The forearm of a display arm joins two parallel joints that lie 400 mm apart and 200 mm offset along their axes. This plate is one of its two outer sides, on edge, 65 mm from the middle plane. Datum: the elbow's axis on its mating face; x toward the wrist, z into the forearm.

- Elbow disc: 160 mm across, 7.94 mm thick, at z = 0.
- Wrist disc: 160 mm across, 4.76 mm thick, with its mating face at x = 400, z = 200.
- Each disc has a slot 24.5 x 5.6 mm for the plate, centred on its axis.
- Rib ends butt against the inner face. Two, 48 mm wide, lie along x at x = 0, z = 42 and x = 400, z = 158. Two, 76 mm wide, stand along z at x = 125 and 275, centred at z = 100.
- Load: 55 N m at the elbow, in the plate's plane.
- 120 a year.

Two parallel axes with an offset call for a stepped plate: up from the elbow, along at z = 100, and up again to the wrist. Cut flat by laser, the step costs nothing extra, where a tube would need two mitred joints.

The width is 78 mm throughout. It covers the 76 mm ribs with 1 mm at each edge, and leaves 4 mm a side on the discs, which are 86 mm wide at the plate's outer face.

If this plate alone carried the 55 N m, its 4.76 x 78 mm section would see about 11 MPa. S355 at that thickness also fits the 5.6 mm slots.

Tabs 24 mm wide and 4 mm high enter both discs. The bends are rounded 75 mm outside and 30 mm inside.

The part in OpenSCAD (millimetres):

```openscad
// Forearm outer plate, drawn flat: the forearm's z is y here, and z = 0 is the middle of the plate's thickness.

$fn = 192;

T5 = 4.76;
T8 = 7.94;
OUTER_TAB = 24;
TAB_H = 4;

foot = 39;     // half of its width on the first disc
half = 39;     // half of its width further on
outside = 75;  // radius outside a bend
inside = 30;   // radius inside a bend

rise = 100;
run = 400;
first = T8;  // thickness of the first disc
last = T5;   // thickness of the last disc
top = 2 * rise - last;

// x, y, radius
corners = [
    [-foot, first, 0],
    [-foot, rise + half, outside],
    [run - half, rise + half, inside],
    [run - half, top, 0],
    [run + half, top, 0],
    [run + half, rise - half, outside],
    [foot, rise - half, inside],
    [foot, first, 0]
];

function xy(p) = [p[0], p[1]];
function unit(v) = v / norm(v);

// Points of a square corner p, rounded to its radius, on the way from a to b
function rounded(a, p, b) =
    let (r = p[2], u = unit(xy(a) - xy(p)), v = unit(xy(b) - xy(p)), steps = $fn / 4)
    r == 0 ? [xy(p)]
           : [for (i = [0:steps])
                 let (t = 90 * i / steps)
                 xy(p) + r * (u * (1 - sin(t)) + v * (1 - cos(t)))];

module outline() {
    n = len(corners);
    polygon([for (i = [0:n - 1])
                for (p = rounded(corners[(i + n - 1) % n], corners[i], corners[(i + 1) % n])) p]);
}

module tab() {
    square([OUTER_TAB, 2 * TAB_H], center = true);
}

linear_extrude(height = T5, center = true)
    union() {
        outline();
        translate([0, first]) tab();
        translate([run, top]) tab();
    }
```
